A round sleeve of 32 mm carries a worm and has to be locked in its bore after it has been turned to set the mesh. This small part does the locking: an M8 set screw pushes it square to the sleeve's axis, down a hole drilled 6.8 mm, into a groove round the sleeve. The groove's floor is 25.4 mm in diameter and 4 mm wide. Its inner wall slopes at 45° and starts on the hole's centre line. The screw's tip stops 21.5 mm from the sleeve's axis. The worm pushes the sleeve along its bore with up to 1.33 kN either way, and the sleeve's rim must stay tight against the housing. It must not mark the sleeve. 25 a year.

Pressing on a plain sleeve would hold it by friction only. Pressing on the groove's 45° wall turns the screw's push into a pull along the bore, which keeps the rim on the housing against the worm's thrust.

The shoe is a brass pin, softer than the sleeve, so it can't mark it. It is turned to 6.7 mm, which passes the core of the M8 thread and slides in the 6.8 mm hole. It reaches from 13 to 21.5 mm off the sleeve's axis. At 13 mm the nose stays 0.3 mm clear of the groove's floor, so all the force goes to the slope.

Half the nose is cut to the same cone as the groove's wall, so it bears on a surface and not on a line. Nothing keys the shoe in its hole: the fitter has to drop it in with the cone toward the slope.

The part in FreeCAD (millimetres):

```python
"""Clamp shoe. Stands along z, with the sleeve's axis as its x axis."""

import FreeCAD as App
import Part
from FreeCAD import Vector

CLAMP_D = 25.4
SHOE_D = 6.7
SHOE_NOSE = 13
SHOE_BACK = 21.5

shoe = Part.makeCylinder(SHOE_D / 2, SHOE_BACK - SHOE_NOSE, Vector(0, 0, SHOE_NOSE))
cone = Part.makeCone(CLAMP_D / 2, CLAMP_D / 2 + SHOE_D, SHOE_D)
cone = cone.rotated(Vector(0, 0, 0), Vector(0, 1, 0), 90)
shoe = shoe.cut(cone)

result = shoe
Part.show(result)
```
